Wiring on the back of a robot link needs a shell that a technician can lift off, dustproof and flush with the link's curved skin, up to 35 mm above the pocket floor. Heights run from the link's lower seam: the pocket is 116 mm wide, from 49 with 24 mm corners to a half circle centred at 150; M3 threads lie on the floor at (±33, 180) and on steps 8 mm high at (±41, 69), and a 1 mm foam gasket on the floor must end up 0.7 mm thick. Inside stand two ribs, 10 mm wide and 18 mm high, at ±41 from 76 to 160, and wiring 8.4 mm high; outside, a 6 mm hose runs up the middle beneath a removable strip, 32.4 mm wide, from 75 to 175, whose underside lies 25 mm above the floor and whose M3 screws sit at (±12.5, 80) and (±12.5, 170). 200 a year are needed.

The shell has a curved skin, deep screw wells and a hose channel, at 200 a year. Sintered PA12 makes all that without a mould; it is then smoothed and painted.

The wall is 2.5 mm, with 0.35 mm of clearance to the pocket. Each screw has its own well, and its head sits 11 mm above the pocket floor, so all four are tightened at one level. Under each well a stop touches metal and holds the gasket at 0.7 mm. The screws get no more than 0.2 N m: that pulls with about 330 N, or 23 MPa on the 14.7 mm² of nylon under each head, where the 1.2 N m usual for M3 would crush it with 136 MPa.

The hose channel is 15 mm wide and 8 mm deep, and widens into a sloping pocket at each end, where the hose comes out. Its 2 mm floor stays 15 mm above the pocket floor, clear of the wiring. The strip's seat is 33 mm wide, with four 4 mm holes for threaded inserts, as screws would soon wear out threads in nylon. The solid part beside the seat reaches 18.5 mm from the middle along the seat's whole length, which leaves 2 mm of wall between seat and hollow. If it drew in to 17 mm at the seat's four corners, at heights 75 and 175, only 0.5 mm would be left there, too thin to sinter and smooth safely or to trust against dust.

CAD program (FreeCAD, mm):

```python
"""Shoulder cover. z runs up from the link's lower seam; the pocket floor lies at y = -82, and the shell rises from it toward -y."""

import math
import FreeCAD as App
import Part
from FreeCAD import Vector

SHOULDER_Z = 300
RING_1 = 150
CLEAR = {2: 2.4, 2.5: 2.9, 3: 3.4, 4: 4.5, 8: 9}
BAND_W = 9
LARGE_RING = 124
SEAM = BAND_W / 2
LENGTH = SHOULDER_Z - RING_1
RING_Y = 66
ROWS = ((SEAM, *[LARGE_RING / 2] * 3),
        (12, 64, 65, 62.5), (24, 72, 71, 66), (38, 89, 78, 77), (55, 105, 82, 98), (75, 113, 82, 116), (105, 117, 82, 122), (145, 117, 82, 122), (184, 113, 82, 122), (216, 100, 82, 122))
COVER = (49, 24)
STRIP = (75, 175, 33, 107, 99)
POCKETS = (57, 195, 44)
COVER_SCREWS = ((33, 180), (41, 69))
STRIP_SCREWS = ((12.5, 170), (12.5, 80))
RIM_PROUD = 1
RIM_W = 5
COVER_GAP = 0.35
COVER_WALL = 2.5
PLATE_BACK = 16
RIB_STEP = 8
GASKET_SQUEEZED = 0.7
COVER_GRIP = 11
COVER_BOSS = 10
CHANNEL_W = 15
FLOOR_Y = -(RING_Y + PLATE_BACK)


def rod(d, start, end):
    start, end = Vector(*start), Vector(*end)
    return Part.makeCylinder(d / 2, (end - start).Length, start, end - start)


def smooth(rows, count=24):
    """Rows at close steps on the natural spline through the given ones."""
    last, bends = len(rows) - 1, [[0.0] * len(rows[0]) for _ in rows]
    for _ in range(30):
        for k in range(1, last):
            bends[k] = [(6 * (a - 2 * b + c) - p - q) / 4 for a, b, c, p, q in zip(*rows[k - 1:k + 2], bends[k - 1], bends[k + 1])]
    spots = [(k := min(int(s := i * last / (count - 1)), last - 1), s - k) for i in range(count)]
    return [[a * (1 - t) + b * t + (p * ((1 - t) ** 3 - 1 + t) + q * (t ** 3 - t)) / 6 for a, b, p, q in zip(rows[k], rows[k + 1], bends[k], bends[k + 1])] for k, t in spots]


def half_oval(start, end, half_width, steps=12):
    """Half an ellipse from start to end, which bulges so far in x."""
    middle, side, step = (start + end) * 0.5, Vector(half_width, 0, 0), math.pi / steps
    points = [middle + (start - middle) * math.cos(k * step) + side * math.sin(k * step) for k in range(steps + 1)]
    # poles of the cubic spline through the points, with the ellipse's own tangents at both ends
    lead = side * (step / 3)
    poles = [points[0], points[0] + lead, *points[1:-1], points[-1] + lead, points[-1]]
    for _ in range(30):
        for k in range(1, steps):
            a, c = 3 if k == 1 else 2, 3 if k == steps - 1 else 2
            poles[k + 1] = (points[k] * 12 - poles[k] * a - poles[k + 2] * c) * (1 / (12 - a - c))
    curve = Part.BSplineCurve()
    curve.buildFromPolesMultsKnots(poles, [4] + [1] * (steps - 1) + [4], [float(k) for k in range(steps + 1)], False, 3)
    return curve.toShape()


def lofted(ovals):
    """A smooth solid through ovals (start, end, half width), the same on both sides of x = 0."""
    sides = [[half_oval(start, end, side * wide) for start, end, wide in ovals] for side in (1, -1)]
    skins = [Part.makeLoft([Part.Wire([edge]) for edge in edges], False, False, False, 8).Faces[0] for edges in sides]
    ends = [Part.Face(Part.Wire([sides[0][k], sides[1][k]])) for k in (0, -1)]
    shell = Part.Compound(skins + ends)
    shell.sewShape()
    return Part.Solid(shell.Shells[0])


def mirrored(points):
    return [(side * x, *rest) for x, *rest in points for side in (1, -1)]


def polygon(points):
    return Part.Face(Part.makePolygon(points + points[:1]))


def flare(wall=0):
    """The ovals that rise from the round foot and form the bracket's back."""
    rows = smooth(ROWS, 28)
    out = []
    for k, (z, *sizes) in enumerate(rows):
        low, high = rows[max(k - 1, 0)], rows[min(k + 1, len(rows) - 1)]
        back, front, wide = (s - wall * math.hypot(1, (q - p) / (high[0] - low[0])) for s, p, q in zip(sizes, low[1:], high[1:]))
        out.append((Vector(0, front, z), Vector(0, -back, z), wide))
    return lofted(out)


def cover_outline(inset=0):
    wide, (low, corner) = LARGE_RING / 2 + RIM_PROUD - RIM_W - inset, COVER
    low, r = low + inset, corner - inset
    d = r * (1 - math.sqrt(0.5))
    edges = [
        Part.LineSegment(Vector(-wide, 0, LENGTH), Vector(-wide, 0, low + r)),
        Part.Arc(Vector(-wide, 0, low + r), Vector(-wide + d, 0, low + d), Vector(-wide + r, 0, low)),
        Part.LineSegment(Vector(-wide + r, 0, low), Vector(wide - r, 0, low)),
        Part.Arc(Vector(wide - r, 0, low), Vector(wide - d, 0, low + d), Vector(wide, 0, low + r)),
        Part.LineSegment(Vector(wide, 0, low + r), Vector(wide, 0, LENGTH)),
        Part.Arc(Vector(wide, 0, LENGTH), Vector(0, 0, LENGTH + wide), Vector(-wide, 0, LENGTH)),
    ]
    return Part.Face(Part.Wire([e.toShape() for e in edges]))


def prism(face, y, depth=60):
    return face.translated(Vector(0, y, 0)).extrude(Vector(0, -depth, 0))


def cover_seats():
    """Where the cover's screws enter the bracket: the upper two on the plate, the lower two on the ribs."""
    return mirrored([(x, FLOOR_Y - rise, z) for (x, z), rise in zip(COVER_SCREWS, (0, RIB_STEP))])


def hose_way(grow=0):
    """The channel under the strip, and the pocket that ramps out of it at each end."""
    (start, end, wide, _, deep), (low, high, mouth) = STRIP, POCKETS
    back = [(-row[1], row[0]) for row in smooth(ROWS, 200)]
    skin = [min(back, key=lambda p: abs(p[1] - z))[0] + 2.5 for z in (low, high)]
    neck, w = CHANNEL_W / 2, wide / 2 + (grow if grow else -1.5)  # grown, it keeps a full wall beside the strip's seat, corners too
    side = [(mouth / 2 + grow, low - grow), (w, start), *([(neck, start), (neck, end)] if not grow else []), (w, end), (mouth / 2 + grow, high + grow - 3), (mouth / 4, high + grow)]
    front = polygon([Vector(x, 0, z) for x, z in side + [(-x, z) for x, z in side[::-1]]])
    ramps = [(-140, low - 5), (skin[0] + grow, low - 5), (skin[0] + grow, low), (grow - deep, start), (grow - deep, end), (skin[1] + grow, high), (skin[1] + grow, high + 5), (-140, high + 5)]
    profile = polygon([Vector(-50, y, z) for y, z in ramps])
    return prism(front, -deep + 10, 50).common(profile.extrude(Vector(100, 0, 0)))


def make_cover():
    under, seat = FLOOR_Y - GASKET_SQUEEZED, -STRIP[3]
    start, end, wide = STRIP[:3]

    hollow = flare(COVER_WALL).common(prism(cover_outline(COVER_GAP + COVER_WALL), under + 1))
    hollow = hollow.cut(hose_way(COVER_WALL - 0.5))
    for x, y, z in cover_seats():
        hollow = hollow.cut(rod(COVER_BOSS, (x, y - GASKET_SQUEEZED, z), (x, -140, z)))

    cover = flare().common(prism(cover_outline(COVER_GAP), under))
    cover = cover.cut(hollow)
    cover = cover.cut(hose_way())
    cover = cover.cut(Part.makeBox(wide, 60, end - start + 1, Vector(-wide / 2, seat - 60, start - 0.5)))
    for x, y, z in cover_seats():
        cover = cover.fuse(rod(6.5, (x, y, z), (x, y - 2, z)))  # stops on the bracket beside the gasket
        cover = cover.cut(rod(CLEAR[3], (x, -70, z), (x, -140, z)))
        cover = cover.cut(rod(6.2, (x, FLOOR_Y - COVER_GRIP, z), (x, -140, z)))
    for x, z in mirrored(STRIP_SCREWS):
        cover = cover.cut(rod(4, (x, seat + 5, z), (x, -140, z)))
    return cover.removeSplitter()


result = make_cover()
Part.show(result)
```
